A tailgate swings up and forward between a load bed's side walls, and must latch by itself when slammed. On each end of the gate sits a spring plunger; this is what it catches in.

Datum: the plunger's axis with the gate shut, and the inner face of the 1.5 mm steel side wall.
1. The plunger is 8 mm in diameter with a chamfered tip. Its tip reaches to 4 mm from the wall, and it can retract by 12 mm.
2. The gate's end plate lies 14.5 to 24 mm from the wall. Its front edge is 15 mm ahead of the axis when shut, and the gate must stop there.
3. The wall ends 16 mm behind the axis.
4. If the bed is tipped with the gate shut, each plunger is pushed rearward with about 1 kN.
5. Outdoors, slammed daily by strangers. 600 a year, for left and right walls.

Ramp, notch and stop all lie in one plane, so a single laser-cut profile of 9.53 mm S355 does all three jobs. It is welded to the wall by its straight foot.

From behind, a ramp of about 32 degrees rises to 12.5 mm from the wall. It pushes the plunger back 8.5 mm of its 12 mm travel. The plunger then drops into a notch 9.5 mm wide, which gives an 8 mm pin 1.5 mm of play, and its tip stays 1 mm off the notch's floor.

Ahead of the notch a tab reaches 24 mm from the wall and covers the end plate's full thickness. The gate is stopped there, and not by the plunger. The tab's back slopes down to the wall, so sliding crates are deflected.

The foot is 86 mm long, 80 of it on the wall, to spread the pull into thin sheet. The profile is symmetrical through its thickness, so the same piece, turned over, fits the other wall.

The model, in CadQuery:

```python
"""Striker. Stands off a side wall toward -x, about the latch pin: a ramp that pushes the pin back, its notch, and a tab that stops the gate."""

import cadquery as cq

THIN = 1.52
LUG_T = 9.53
BED_X = 440
GATE_X = 424
GATE_DEPTH = 30
GATE_IN = GATE_X - LUG_T
LATCH_NOTCH = 9.5


crest, tab, notch, stop = GATE_X + 2 - BED_X + THIN, GATE_IN - BED_X + THIN, LATCH_NOTCH / 2, -GATE_DEPTH / 2
striker = (
    cq.Workplane("XY")
    .polyline([(0, -64), (0, 22), (-3, 22), (crest, notch + 2), (crest, notch), (-3, notch), (-3, -notch), (crest, -notch), (crest, stop),
               (tab, stop), (tab, stop - 10), (-3, -64)])
    .close()
    .extrude(LUG_T / 2, both=True)
)

result = striker
```
